Under the tip of our catapult's rail a spool turns the rubber cords back. This plate holds the spool's two arms, two buffers and the head of the front legs.

Measure forward from the spool's axle and down from the rail's underside, which is 100 mm wide and ends at 275 mm. The axle is 81 mm down. The drawn cords pull it rearward with 10 kN.

The rail offers bolt holes 16 mm either side of its middle: M8 at 70 and 198 mm, M10 at 248, where the legs' head hangs on the same bolts. The arms are upright plates, 170 mm apart inside, each with two M8 screws 76 mm apart, at 65 and 141 mm. The carriage's toes run 57 mm either side of the middle. They must meet rubber buffers with M5 studs, whose seats lie 53 mm forward.

It stands outdoors; 150 a year.

The pull acts 75 mm below the plate's middle, so it brings 750 N m besides its 10 kN. Each arm passes on half.

The plate is 12 mm thick for two reasons. An M8 thread in its edge keeps 2 mm of metal on either side. And the strip between arm and rail, 100 mm long, is twisted by 380 N m: 380,000 / (0.307 x 100 x 12²) = 86 MPa of shear, which 6061-T6 bears.

The rear part is 170 mm wide, so the arms bolt straight to its edges with no brackets. Their threads are 16 mm deep. The buffers screw into the rear edge in the same way.

Ahead of the arms only the legs' head needs holding, so the plate narrows to a 64 mm tongue, which ends 3 mm short of the rail's tip. Its bolts also have the longest lever against the tilting moment, and see up to 1.2 kN each.

The outline is laser-cut. Holes and threads are drilled and tapped afterwards.

CAD program (FreeCAD, mm):

```python
"""Head plate. Under the rail's tip. Its edges carry the spool's arms and the buffers, and its tongue the legs' head.
y runs forward, with the spool's axle at y = 2152; z runs up from the plate's underside, and the rail lies on z = 12."""

import FreeCAD as App
import Part
from FreeCAD import Vector

SIDES = (-1, 1)
CLEAR = {8: 9, 10: 10.5}  # screw: its clearance hole
COARSE = {5: 0.8, 8: 1.25}  # metric thread: its pitch
WEB_BOLT_X = 16
HEAD_PLATE = (85, 2205, 2305)
HEAD_PLATE_T = 12
HEAD_TONGUE = (32, 2424)
BUFFER_X = 57
LEG_Y = 2400


def rod(a, b, d):
    """A cylinder from point a to point b."""
    way = Vector(b) - Vector(a)
    return Part.makeCylinder(d / 2, way.Length, Vector(a), way)


def mirrored(corners):
    """A whole outline from its right half."""
    return [*corners, *[(-x, y) for x, y in corners[::-1]]]


def tapped(holes, d):
    """Tapped holes (mouth, way, depth), each drilled three pitches deeper."""
    rods = []
    for at, way, depth in holes:
        rods.append(rod(at, Vector(at) + Vector(way) * depth, d))
        rods.append(rod(at, Vector(at) + Vector(way) * (depth + 3 * COARSE[d]), d - COARSE[d]))
    return rods


RAIL_BOLTS = {"plate": (WEB_BOLT_X, [HEAD_PLATE[1] + 17, LEG_Y - 50], 8), "head": (WEB_BOLT_X, [LEG_Y], 10)}


def flange_holes(*names):
    """In the rail's lower flange, and in what is bolted under it."""
    return [(s * x, y, CLEAR[d]) for name in names for x, ys, d in [RAIL_BOLTS[name]] for y in ys for s in SIDES]


ARM_BOLTS = [HEAD_PLATE[1] + 12, HEAD_PLATE[2] - 12]
ARM_TAPS = [((s * HEAD_PLATE[0], y, HEAD_PLATE_T / 2), (-s, 0, 0), 16) for s in SIDES for y in ARM_BOLTS]
BUFFER_TAPS = [((s * BUFFER_X, HEAD_PLATE[1], HEAD_PLATE_T / 2), (0, 1, 0), 12) for s in SIDES]


def head_plate_blank():
    (half, rear, front), (tongue, tip) = HEAD_PLATE, HEAD_TONGUE
    corners = mirrored([(half, rear), (half, front), (tongue, front), (tongue, tip)])
    points = [Vector(x, y, 0) for x, y in corners]
    blank = Part.Face(Part.makePolygon(points + points[:1])).extrude(Vector(0, 0, HEAD_PLATE_T))
    for y, radius in [(front, 15), (tip, 8)]:
        places = [Vector(s * tongue, y, HEAD_PLATE_T / 2) for s in SIDES]
        edges = [e for e in blank.Edges if any(e.CenterOfMass.distanceToPoint(p) < 0.01 for p in places)]
        blank = blank.makeFillet(radius, edges)
    return blank


part = head_plate_blank()
for x, y, d in flange_holes("plate", "head"):
    part = part.cut(rod((x, y, -1), (x, y, HEAD_PLATE_T + 1), d))
for tap in tapped(ARM_TAPS, 8) + tapped(BUFFER_TAPS, 5):
    part = part.cut(tap)

result = part
Part.show(result)
```
